- Carries the rotor of a 50 W servo motor and drives the customer's coupling, at up to 6000 rpm.
- Positions run rearward from the mounting face:
  - coupling: bore for 8 h6, plain, from -25 mm, at least 18 mm usable
  - housing lip: 10.4 mm hole, -2.5 to -1 mm
  - front bearing: 9 mm bore, 0 to 6 mm
  - rotor yoke: bore 10.5 H6, outside at least 18 mm, 8.25 to 30.35 mm, put on from behind
  - rear bearing: 8 mm bore, 34.2 to 41.2 mm
  - encoder hub: bore 5 H6 from 41.7 mm, its web resting on the shaft's end at 45.7 mm, with an M2.5 screw on the axis.
- Both inner rings are 12.5 mm across at their faces.
- Loads: 88 N across the tip, 59 N along the shaft, 0.56 N m peak.
- 100,000 a year.

Five seats have to run true to each other, so I turn the shaft from C45 bar, harden it, and grind it between its own centres. A centre hole at each end stays in the part; the rear one opens into the M2.5 thread.

The diameters fall away from an 11.6 mm collar between front bearing and yoke. It stops both, and stays below the ring's 12.5 mm. Everything else goes on from its own end.

The tip load is worst at the root of the 8 mm end, 3.5 mm ahead of the face: 88 x 21.5 / 50 = 38 MPa. The root has a 0.3 mm radius. The 9 mm journal runs out to that step and leaves 21.5 mm for the coupling.

The bearing journals are 0.005 mm over size for a press fit. The yoke's seat is 10.52 mm. Even at its loosest, 0.005 mm, it holds about 9 N m against the 0.56 N m peak.

The model, in OpenSCAD:

```openscad
// Shaft.

$fn = 96;
eps = 0.01;

PRESS = 0.005;  // the middle of k6, goes on bearing journals
M25 = 2.5;
M25_PITCH = 0.45;
FRONT_BEARING = [9, 20, 6, 12.5];
REAR_BEARING = [8, 22, 7, 12.5];
FRONT_BEARING_AT = 0;
REAR_BEARING_AT = 34.2;
SHEET = 0.35;
SHEETS = 46;
STACK_AT = 10;
STACK = SHEET * SHEETS;
STACK_MIDDLE = STACK_AT + STACK / 2;
ROTOR_L = 19.6;
ROTOR_AT = STACK_MIDDLE - ROTOR_L / 2;
SHAFT_D = 7.995;
SHAFT_OUT = 25;
SHAFT_USABLE = 21.5;
SHAFT_CHAMFER = 0.5;
ROOT_R = 0.3;
STEP_CHAMFER = 0.2;
// DIN 332 A 2 x 4.25
CENTRE_MOUTH = 4.25;
CENTRE_D = 2;
CENTRE_DEEP = 4.5;
COLLAR_D = 11.6;
CORE_SEAT_D = 10.5;
CORE_PRESS = 0.02;  // 200 MPa round the bore of the sintered yoke
JOURNAL_END = 41.4;
STUB_D = 5;
STUB_PRESS = 0.02;
SHAFT_END = 45.7;
SHAFT_TAP = 5;
SHAFT_DRILL = 6.5;
REAR_CENTRE = 3.1;

function rise(length, angle) = length * tan(angle);

function drill_point(d) = rise(d / 2, 20);

// A solid of revolution about z, from [radius, z] corners.
module turned(profile) {
    rotate_extrude() polygon(profile);
}

// A tapped or reamed hole below z = 0, ending in the drill's point.
module blind_hole(d, core, sized, depth) {
    turned([[0, eps], [d / 2, eps], [d / 2, -sized], [core / 2, -sized],
            [core / 2, -depth], [0, -depth - drill_point(core)]]);
}

ROOT_AT = SHAFT_USABLE - SHAFT_OUT;
COLLAR_AT = FRONT_BEARING_AT + FRONT_BEARING[2];
FRONT_JOURNAL_D = FRONT_BEARING[0] + PRESS;
// diameter, start, end
SHAFT_REAR = [
    [CORE_SEAT_D + CORE_PRESS, ROTOR_AT, REAR_BEARING_AT],
    [REAR_BEARING[0] + PRESS, REAR_BEARING_AT, JOURNAL_END],
    [STUB_D + STUB_PRESS, JOURNAL_END, SHAFT_END]
];

cone = (CENTRE_MOUTH - CENTRE_D) / 2 / rise(1, 30);

module blank() {
    turned([
        [0, -SHAFT_OUT],
        [SHAFT_D / 2 - SHAFT_CHAMFER, -SHAFT_OUT],
        [SHAFT_D / 2, -SHAFT_OUT + SHAFT_CHAMFER],
        // root fillet
        for (i = [0:12])
            let (a = 180 - i * 7.5)
            [SHAFT_D / 2 + ROOT_R + ROOT_R * cos(a), ROOT_AT - ROOT_R + ROOT_R * sin(a)],
        [FRONT_JOURNAL_D / 2 - STEP_CHAMFER, ROOT_AT],
        [FRONT_JOURNAL_D / 2, ROOT_AT + STEP_CHAMFER],
        [FRONT_JOURNAL_D / 2, COLLAR_AT],
        [COLLAR_D / 2, COLLAR_AT],
        [COLLAR_D / 2, ROTOR_AT],
        for (s = SHAFT_REAR)
            each [[s[0] / 2, s[1]],
                  [s[0] / 2, s[2] - STEP_CHAMFER],
                  [s[0] / 2 - STEP_CHAMFER, s[2]]],
        [0, SHAFT_END]
    ]);
}

difference() {
    blank();

    // front centre
    translate([0, 0, -SHAFT_OUT])
        turned([[0, -eps], [CENTRE_MOUTH / 2, -eps], [CENTRE_MOUTH / 2, 0],
                [CENTRE_D / 2, cone], [CENTRE_D / 2, CENTRE_DEEP],
                [0, CENTRE_DEEP + drill_point(CENTRE_D)]]);

    // rear thread and its centre
    translate([0, 0, SHAFT_END]) {
        blind_hole(M25, M25 - M25_PITCH, SHAFT_TAP, SHAFT_DRILL);
        turned([[0, eps], [REAR_CENTRE / 2, eps], [REAR_CENTRE / 2, 0],
                [0, -REAR_CENTRE / 2 / rise(1, 30)]]);
    }
}
```
